Design one blade of a two-bladed folding propeller that turns anticlockwise, seen from above.

The blade pivots 22 mm from the rotor's axis on an upright steel bush, 8 mm in diameter and 6 mm long, between a flat hub below and a strap above. A 0.8 mm nylon washer lies under the blade, and a spring washer, 0.7 mm high when pressed, above it. A boss in the hub's middle comes within 12.3 mm of the pivot. The blade must swing at least 112° each way from its spread position for folding.

A propeller gives 30 N at 4,100 rpm in hover and 50 N at 5,200 rpm at most, with a pitch of about 180 mm a turn. The next rotor's axis is 582 mm away and carries a propeller of the same size. Dust, spray and field knocks are normal, and crews replace blades often: 4,000 a year.

A cheap, repeatable spare with a twisted section calls for injection moulding; glass-filled nylon takes knocks.

The blade is 244 mm long from its pivot. That makes a 532 mm propeller and leaves 50 mm to its neighbour. The chord is widest, 47 mm, near the root and 17 mm at the tip. Pitch falls from 20° to 6.5° outward, which keeps the advance per turn near 180 mm. Edges are 0.9 mm thick along most of the blade, so that they fill.

The root is 4.5 mm thick: the 6 mm bush less both washers. The screw can then clamp the bush while the blade still swings. Its 9.5 mm radius clears the hub's boss.

The blade weighs about 24 g, centred 108 mm from the rotor's axis. At 545 rad/s it pulls with 770 N, or 21 MPa on the bush (8 x 4.5 mm). The bore is 8.2 mm. A tongue 0.4 mm high on each face thickens the blade where it leaves the hub.

The model, in build123d:

```python
"""Blade CCW."""

import functools
import math
from build123d import *

BLADE_L = 244
ROOT_R = 9.5
ROOT_T = 4.5
ROOT_PAD_X, ROOT_PAD, ROOT_PAD_H = 20, (18, 13), 0.4  # a raised tongue on both faces, where the blade leaves the hub
BUSH_D = 8
BUSH_PLAY = 0.2
BLADE_ROWS = ((10, ROOT_R, ROOT_R, 0, ROOT_T, ROOT_T, 0), (18, 11.5, 12, 5, 4.4, 3, 1), (29, 17, 20, 15, 4.2, 1.4, 2.5),
              (42, 20.5, 26.5, 20, 4, 0.9, 3.5), (60, 19.5, 24.5, 19, 3.8, 0.9, 4.5), (90, 16.5, 20.5, 14.5, 3.3, 0.9, 5),
              (130, 13, 15.5, 11, 2.7, 0.9, 5), (170, 10.5, 12, 8.5, 2.2, 0.9, 5), (210, 9, 9.5, 7, 1.8, 0.9, 5),
              (BLADE_L, 8.5, 8.5, 6.5, 1.5, 0.9, 5))
AEROFOIL = ((0, 0, 0), (0.08, 0.35, 0.6), (0.3, 0.95, 1), (0.65, 0.85, 0.66), (1, 0, 0))  # shares of chord, camber and thickness


def blade_stations(count=27):
    """The blade's rows at even steps, on curves that never overshoot the given ones."""
    rates = [[(q - p) / (b[0] - a[0]) for p, q in zip(a, b)] for a, b in zip(BLADE_ROWS, BLADE_ROWS[1:])]
    slopes = [rates[0], *([2 * p * q / (p + q) if p * q > 0 else 0 for p, q in zip(a, b)] for a, b in zip(rates, rates[1:])), rates[-1]]
    for i in range(count):
        x = BLADE_ROWS[0][0] + i * (BLADE_L - BLADE_ROWS[0][0]) / (count - 1)
        k = min(sum(row[0] <= x for row in BLADE_ROWS), len(rates)) - 1
        h = BLADE_ROWS[k + 1][0] - BLADE_ROWS[k][0]
        t = (x - BLADE_ROWS[k][0]) / h
        yield [(1 + 2 * t) * (1 - t) ** 2 * a + t * (1 - t) ** 2 * h * p + t * t * (3 - 2 * t) * b + t * t * (t - 1) * h * q
               for a, b, p, q in zip(BLADE_ROWS[k], BLADE_ROWS[k + 1], slopes[k], slopes[k + 1])]


def camber_line(row):
    """(y, z) from the leading edge, toward +Y, to the trailing edge."""
    x, lead, trail, pitch, thick, land, camber = row
    chord, rise = lead + trail, math.tan(math.radians(pitch))
    return [(y := lead - along * chord, y * rise + arch * chord * camber / 100) for along, arch, _ in AEROFOIL]


def blade_section(row):
    """An under-cambered aerofoil across the blade."""
    x, thick, land = row[0], *row[4:6]
    halves = [(land + (thick - land) * swell) / 2 for *_, swell in AEROFOIL]
    upper, lower = ([(y, z + way * half) for (y, z), half in zip(camber_line(row), halves)] for way in (1, -1))
    with BuildSketch(Plane.YZ.offset(x)) as section:
        with BuildLine():
            for points in (upper, lower):
                add(Edge.make_spline([Vector(p) for p in points], parameters=[along for along, *_ in AEROFOIL]))
            Line(upper[0], lower[0])
            Line(upper[-1], lower[-1])
        make_face()
    return section.sketch


@functools.cache
def make_blade_ccw():
    """Along X from its pivot, where it swings on a steel bush."""
    rows = list(blade_stations())
    with BuildPart() as pad:
        loft([blade_section([*row[:4], row[4] + 2 * ROOT_PAD_H, row[5] + 2 * ROOT_PAD_H, row[6]]) for row in rows[:5]])
        with BuildSketch(), Locations((ROOT_PAD_X, 0)):
            SlotOverall(*ROOT_PAD)
        extrude(amount=2 * ROOT_T, both=True, mode=Mode.INTERSECT)
    with BuildPart() as blade:
        loft([blade_section(row) for row in rows])
        add(pad.part)
        with BuildSketch():
            Circle(ROOT_R)
            Rectangle(BLADE_ROWS[0][0], 2 * ROOT_R, align=(Align.MIN, Align.CENTER))
        extrude(amount=ROOT_T / 2, both=True)
        Hole((BUSH_D + BUSH_PLAY) / 2)
    return blade.part


result = make_blade_ccw()
```
